- Gives a robotic mower's drive wheel its grip on grass, wet or dry.
- Sits on a glass-filled polypropylene rim 30 mm wide, 183 mm across at the middle and 182.4 mm at both edges.
- The axle must ride 100 mm above the lawn.
- Carries 28 N at rest. Drives with 2.5 N m, 4.5 N m at peak, in both directions.
- Turns at 35 rpm. The bodywork above comes within 110 mm of the axle.
- Must not creep or come off the rim over years of sun, mud and hosing.
- 80,000 a year.

Creep on the rim is the first worry, so the tyre isn't stretched on. It is thermoplastic elastomer, injected onto the finished wheel, where it bonds. At the peak, 4.5 N m makes only 49 N at the rim, spread over some 17,000 mm². The rim's 0.3 mm crown also keys it sideways.

The band is 4 mm thick. Lugs 4.5 mm high bring the radius to 100 mm and leave 10 mm to the bodywork. There are two rows of 16, staggered by half a pitch. A new lug therefore meets the ground every 20 mm or so instead of every 39, and the wheel rolls more evenly. Each lug tapers from about 5 mm at its foot to under 3 mm at its tip, to bite into turf.

The two rows meet on the middle plane, and that is where the mould parts. Every lug runs out to its own edge with 1° of draft, so both halves pull off straight along the axle.

The model, in FreeCAD:

```python
"""Tyre."""

import math
import FreeCAD as App
import Part
from FreeCAD import Vector

WHEEL_W = 30
LUG_R = 100
TYRE_R = 95.5
RIM_R = 91.5
LUGS = 16


def rounded(points, z):
    """A polygon as a wire at z; a third number rounds that corner."""
    corners, marks, edges = [Vector(p[0], p[1], z) for p in points], [], []
    for k, p in enumerate(corners):
        r = points[k][2] if len(points[k]) > 2 else 0
        if not r:
            marks.append((p, p, p))
            continue
        a = (corners[k - 1] - p).normalize()
        b = (corners[(k + 1) % len(corners)] - p).normalize()
        half_angle = a.getAngle(b) / 2
        reach = r / math.tan(half_angle)
        mid = p + (a + b).normalize() * (r / math.sin(half_angle) - r)
        marks.append((p + a * reach, mid, p + b * reach))
    for (start, mid, end), following in zip(marks, marks[1:] + marks[:1]):
        if (end - start).Length > 1e-9:
            edges.append(Part.Arc(start, mid, end).toShape())
        edges.append(Part.LineSegment(end, following[0]).toShape())
    return Part.Wire(edges)


def grown(points, by):
    """The outline of rounded(points), moved outward; convex and counterclockwise."""
    corners = [Vector(p[0], p[1], 0) for p in points]
    out = []
    for k, p in enumerate(corners):
        a = (p - corners[k - 1]).normalize()
        b = (corners[(k + 1) % len(corners)] - p).normalize()
        q = p + Vector(a.y + b.y, -a.x - b.x, 0) * (by / (1 + a.dot(b)))
        r = points[k][2] if len(points[k]) > 2 else 0
        out.append((q.x, q.y, r + by if r else 0))
    return out


def lean(z0, z1, draft):
    return abs(z1 - z0) * math.tan(math.radians(draft))


def drafted(points, z0, z1, draft=1):
    """A prism that has the outline at z0 and narrows toward z1."""
    ends = [rounded(points, z0), rounded(grown(points, -lean(z0, z1, draft)), z1)]
    return Part.makeLoft(ends, True, True)


def rim_section(extra=0):
    """The crowned outside of the rim, which keys the tyre, from the middle up."""
    return [Vector(RIM_R + extra, 0, 0), Vector(RIM_R - 0.3 + extra, 0, WHEEL_W / 2)]


half = WHEEL_W / 2
lug = [(TYRE_R - 1.5, -3), (LUG_R, -1.4, 0.8), (LUG_R, 1.4, 0.8), (TYRE_R - 1.5, 3)]

# upper half of the tyre with its row of lugs
outline = rim_section() + rim_section(TYRE_R - RIM_R)[::-1]
band = Part.Face(Part.makePolygon(outline + outline[:1])).revolve(Vector(0, 0, 0), Vector(0, 0, 1), 360)
one_lug = drafted(lug, 0, half, 1)
lugs = [one_lug.rotated(Vector(0, 0, 0), Vector(0, 0, 1), k * 360 / LUGS) for k in range(LUGS)]
upper = band.multiFuse(lugs).removeSplitter()

# the lower half is the same, turned over and staggered by half a pitch
lower = upper.rotated(Vector(0, 0, 0), Vector(1, 0, 0), 180)
lower = lower.rotated(Vector(0, 0, 0), Vector(0, 0, 1), 180 / LUGS)

result = upper.fuse(lower).removeSplitter()
Part.show(result)
```
